Each channel of our pipetting head needs a cylinder that ends in a nozzle for a disposable tip. Eight go in a head: 800 a year, and technicians replace them singly.

All depths run down from the cylinder's top.

- Holder: 7.9 mm counterbore 6 mm deep, then a 6.1 mm bore to 18.1. A plate closes the top.
- Plunger: 3.5 mm, ground. Its end moves between 5.5 and 38.5 deep.
- Seal: O-ring 3.5 x 1.5, held down by a 5.95 mm gland and spring. Ring, gland and spring fill 4.55 mm under the plate.
- Tip stripper: 6.5 mm bore to 30.1, then a 6.0 mm lip that slides down the nozzle.
- Tip: universal 200 µl; its mouth, 5.4 mm, sits at 35.6. Racked tips may stand 1 mm aside.

Load: 15 N up when a tip is pressed on, 16.5 N down when it is stripped. Contact with ethanol vapour.

Seal seat, bore and taper must share one axis, and every shape is round, so this is a turned part. Acetal cuts cleanly, stands ethanol and is cheap enough to replace singly; its wear at the taper is still to be tested.

A flange 7.8 x 6 mm drops into the holder. The seal's seat is 6 mm wide, which squeezes the ring by (1.5 - 1.25) / 1.5 = 17%. Below it the bore is 3.8 mm, so the plunger touches only its seal and gland. It ends at 38.9 mm, 0.4 mm beyond the plunger's lowest point, to keep little dead air. A 1.2 mm orifice leads on.

Outside, the 6 mm shank steps down to 5.5 mm just above the stripper's lip. The taper runs from 5.5 to 5.15 mm over 7 mm. A 3 mm nose narrows to 3.2 mm and so enters a mouth that stands up to 1.1 mm aside.

The part in build123d (millimetres):

```python
"""Cylinder. Cylinder and nozzle in one; z = 0 is its top, with the seat for O-ring, gland and spring. In acetal"""

from functools import cache
from build123d import *

LEAD_IN = 0.3
POINT = 0.3  # a drill's point, in diameters
YOKE_Z = (-120, -114)
TIE_L = 40
SEAL_T = 1.9
SEAL_TOP = YOKE_Z[0] - TIE_L
BLOCK_TOP = SEAL_TOP - SEAL_T
WAVE_H = 0.6
BORE, FLANGE = (3.8, 38.9), (7.8, 6)
SEAL_ROOM = 1.45
GLAND = (5.95, 3.6, 2.5)
SEAL_SEAT = (6, SEAL_ROOM + GLAND[2] + WAVE_H)
NOZZLE_D, TAPER, NOSE, NOZZLE_END, ORIFICE = 6, (5.5, 5.15, 7), (3.2, 3), -206, 1.2  # the taper takes 200 microlitre universal tips; the nose finds one that stands 1.1 aside
LIP_TOP = -192


def outline(plane, *corners):
    """A sketch through corners (u, v), or (u, v, radius)."""
    with BuildSketch() as sketch:
        Polygon(*[c[:2] for c in corners], align=None)
        for u, v, radius in (c for c in corners if len(c) == 3):
            fillet(sketch.vertices().sort_by_distance((u, v, 0))[0], radius)
    return plane * sketch.sketch


@cache
def turned(*steps):
    """A solid of revolution about z through (diameter, z)."""
    with BuildPart() as solid:
        revolve(outline(Plane.XZ, *[(d / 2, z) for d, z in steps]), Axis.Z)
    return solid.part


end, shank = NOZZLE_END - BLOCK_TOP, LIP_TOP + 0.5 - BLOCK_TOP
(wide, narrow, taper), (seat, deep) = TAPER, SEAL_SEAT
with BuildPart() as part:
    add(turned((seat + 2 * LEAD_IN, 0), (FLANGE[0], 0), (FLANGE[0], -FLANGE[1]), (NOZZLE_D, -FLANGE[1]), (NOZZLE_D, shank), (wide, shank), (wide, end + NOSE[1] + taper), (narrow, end + NOSE[1]), (NOSE[0], end), (ORIFICE, end),
               (ORIFICE, -BORE[1] - POINT * (BORE[0] - ORIFICE)), (BORE[0], -BORE[1]), (BORE[0], -deep), (seat, -deep), (seat, -LEAD_IN)))

result = part.part
```
